Room air, about 450 m³/h of it, enters a blower through this part, which leads it into the wheel and comes off when the wheel is cleaned. Take the scroll's outer front plane as datum: the scroll has a 190 mm opening there, with six M5 threads on a 200 mm circle, the first at 45°, and the wheel's front ring, with a 154 mm bore, turns 11 mm behind it at 2,800 rpm. A steel mesh disc, 150 mm across and 0.6 mm thick, is to be spot-welded to the part's rear and must stay clear of the wheel; a finger may push on it with 50 N. The air carries lint, and 10,000 are needed yearly.

I press the cone from 1 mm DC01 steel, since it carries only the finger's 50 N, which presses the rim against the scroll and doesn't load the screws. The rim is 210 mm across and covers the opening by 10 mm all round, which is seat enough at this low pressure without a gasket.

From the rim the sheet tapers from 169 to 149 mm and goes 8 mm deep, with 3 mm inside radii so that the air follows it. It ends in a flat lip with a 142 mm throat. The throat is 6 mm inside the ring's bore all round, so the air clears the ring's edge, and 450 m³/h passes at 8 m/s.

The lip's rear is flat for about 2.3 mm, just enough for spot welds. With the mesh on it, 2.4 mm remains to the plane of the ring. The throat and the 5.5 mm screw holes are pierced after pressing, and the part is powder-coated with its mesh.

CAD program (CadQuery, mm):

```python
"""Inlet cone."""

import math

import cadquery as cq

CONE_D, CONE_T, CONE_H, CONE_R = 210, 1, 8, 3
TAPER_D, TAPER_END_D, THROAT_D = 169, 149, 142
SCREW_CIRCLE, SCREWS, SCREW_START = 200, 6, 45
M5_CLEAR = 5.5


def cone_form(inner=THROAT_D / 2, outer=CONE_D / 2):
    """A round pressing, with corners of inside radius CONE_R."""
    slope = math.atan2(CONE_H, (TAPER_D - TAPER_END_D) / 2)
    shift = CONE_T / 2 * math.tan(slope / 2)

    # corners of the sheet's upper and lower faces, as (radius, z)
    rim_top = (TAPER_D / 2 - shift, CONE_T)
    rim_under = (TAPER_D / 2 + shift, 0)
    lip_top = (TAPER_END_D / 2 - shift, CONE_T - CONE_H)
    lip_under = (TAPER_END_D / 2 + shift, -CONE_H)

    def corners(a, b):
        nearest = cq.selectors.NearestToPointSelector
        return nearest((*a, 0)) + nearest((*b, 0))

    profile = (
        cq.Sketch()
        .polygon([
            (outer, CONE_T), rim_top, lip_top, (inner, CONE_T - CONE_H),
            (inner, -CONE_H), lip_under, rim_under, (outer, 0),
            (outer, CONE_T),
        ])
        .vertices(corners(rim_under, lip_top))
        .fillet(CONE_R)
        .reset()
        .vertices(corners(rim_top, lip_under))
        .fillet(CONE_R + CONE_T)
        .reset()
    )
    return cq.Workplane("XZ").placeSketch(profile).revolve(360, (0, 0, 0), (0, 1, 0))


cone = (
    cone_form()
    .copyWorkplane(cq.Workplane("XY", origin=(0, 0, CONE_T)))
    .polarArray(SCREW_CIRCLE / 2, SCREW_START, 360, SCREWS)
    .hole(M5_CLEAR)
)

result = cone
```
